- Touch guard over three copper bars in a battery cabinet. They stay live at up to 240 V DC with the main breaker off. Their 19 bolted joints must be visible with the guard on.
- Datum: an earthed plate behind the bars, 140 mm wide and 136 mm high; x from its centre line, z from its lower edge, y outward from its face.
- The bars fill x ±65, z 4.5 to 131.5, y 25 to 28.
- Four posts with M4 threads end at y 54, at x ±41, z 12.5 and 119.5.
- On each side eight insulated lug barrels, 6.5 mm across, leave at y 31.5: z 12.5 to 51.5 and 84.5 to 123.5, every 13 mm.
- Three 25 mm² cables leave downward at x -27, 0 and 27, y 33 to 40.
- It comes out through an opening 144 mm wide that ends at z 137.5, with no wire undone. The breaker's top is at z -2.5; a cover closes the opening at y 67.5.
- 600 a year; no 12 mm finger may get in.

The joints have to be seen but not touched, which asks for a clear insulating hood. Polycarbonate of V0 grade, 1.5 mm thick, is routed flat, since a laser would char its edges, and its four walls are bent hot. At 600 a year that saves a mould.

The hood is as large as the earthed plate, 140 x 136 mm, so it passes the opening. Its walls are 52 mm deep and end 3.5 mm from the plate, too narrow a gap for a finger. The plate closes the back.

Every wire leaves through a slot that is open at the wall's rim. After four screws the hood therefore lifts straight off over the wires.

The side slots are 8 mm wide round barrels of 6.5 mm. A lug that works loose can't swing towards the next bar. The three slots in the bottom wall are 12 mm wide for the main cables; the breaker's top, 2.5 mm below, keeps a finger out of them.

The face rests on the four posts, 26 mm clear of the bars, which leaves room for screw heads and lugs.

CAD program (CadQuery, mm):

```python
"""Bus shield. Clear hood over the bars, which are live until all eight disconnectors are open. Its open slots keep the lugs from turning, and lift off over the wires.
Drawn in its place in the cabinet: the brief's datum lies at x 0, y 810.5, z 697.5."""

import cadquery as cq

FRAME_T = 1.5
CLEAR = {4: 4.5, 5: 5.5, 6: 6.6, 12: 13.5}  # ISO 273 medium
SPRING_WASHER = {4: (4.3, 9, 1), 5: (5.3, 11, 1.2), 6: (6.4, 14, 1.5), 8: (8.4, 18, 2)}  # DIN 6796: bore, outside, thickness; the cone is pressed flat
BULKHEAD_Y = 752  # its rear face
TIER_COUNT = 4
DUCT_D = 57
DUCT_REAR = BULKHEAD_Y + DUCT_D
INSULATOR_H = 25
BAR_W = 16
BAR_T = 3
BAR_PITCH = 27
BAR_GAP = 17
BUS_Y = DUCT_REAR + FRAME_T  # the face on which the insulators stand
BAR_Y = BUS_Y + INSULATOR_H
LUG_Z = 710
LUG_PITCH = 13
POLE_LUG_ZS = [LUG_Z + k * LUG_PITCH for k in range(TIER_COUNT)]
NEUTRAL_LUG_ZS = [POLE_LUG_ZS[-1] + BAR_W + BAR_GAP + k * LUG_PITCH for k in range(TIER_COUNT)]
BAR_FIX_X, BAR_FIX_ZS = 41, (POLE_LUG_ZS[-1], POLE_LUG_ZS[0], 817)  # two insulators under each pole bar, then the neutral bar's
SHIELD_T, SHIELD_W, SHIELD_D, SHIELD_ZS = 1.5, 140, 52, (697.5, 833.5)  # it passes the hatch
SHIELD_Y = BAR_Y + BAR_T + SPRING_WASHER[4][2] + INSULATOR_H + SHIELD_T  # its outer face
LUG_SLOT, FEED_SLOT = (8, 29), (12, 37)  # open slots in its walls: width, and depth to the middle of the round end
SIDES = (-1, 1)
SHIELD_SCREWS = [(s * BAR_FIX_X, z) for z in BAR_FIX_ZS[1:] for s in SIDES]  # x, z


def bent(width, length):
    """A sheet folded into a channel along z, with its open side at y = 0."""
    outer = (
        cq.Workplane("XY")
        .box(width, SHIELD_D, length, centered=(True, False, True))
        .edges("|Z and >Y")
        .fillet(2 * SHIELD_T)
    )
    inner = (
        cq.Workplane("XY")
        .box(width - 2 * SHIELD_T, SHIELD_D - SHIELD_T, length, centered=(True, False, True))
        .edges("|Z and >Y")
        .fillet(SHIELD_T)
    )
    return outer.cut(inner)


x, rim, (low, high), relief = SHIELD_W / 2, SHIELD_Y - SHIELD_D, SHIELD_ZS, 2.5 * SHIELD_T

side_walls = bent(SHIELD_W, high - low - 2 * relief)
end_walls = bent(high - low, SHIELD_W - 2 * relief).rotate((0, 0, 0), (0, 1, 0), 90)
shield = side_walls.union(end_walls).translate((0, rim, (low + high) / 2))

lug_slots = (
    cq.Workplane("YZ")
    .pushPoints([(rim, z) for z in POLE_LUG_ZS + NEUTRAL_LUG_ZS])
    .slot2D(2 * LUG_SLOT[1] + LUG_SLOT[0], LUG_SLOT[0])
    .extrude(x, both=True)
)
feed_slots = (
    cq.Workplane("XY", origin=(0, rim, low))
    .rarray(BAR_PITCH, 1, 3, 1)
    .slot2D(2 * FEED_SLOT[1] + FEED_SLOT[0], FEED_SLOT[0], 90)
    .extrude(SHIELD_T)
)
screw_holes = (
    cq.Workplane("XZ", origin=(0, SHIELD_Y, 0))
    .pushPoints(SHIELD_SCREWS)
    .circle(CLEAR[4] / 2)
    .extrude(8)
)

result = shield.cut(lug_slots).cut(feed_slots).cut(screw_holes)
```
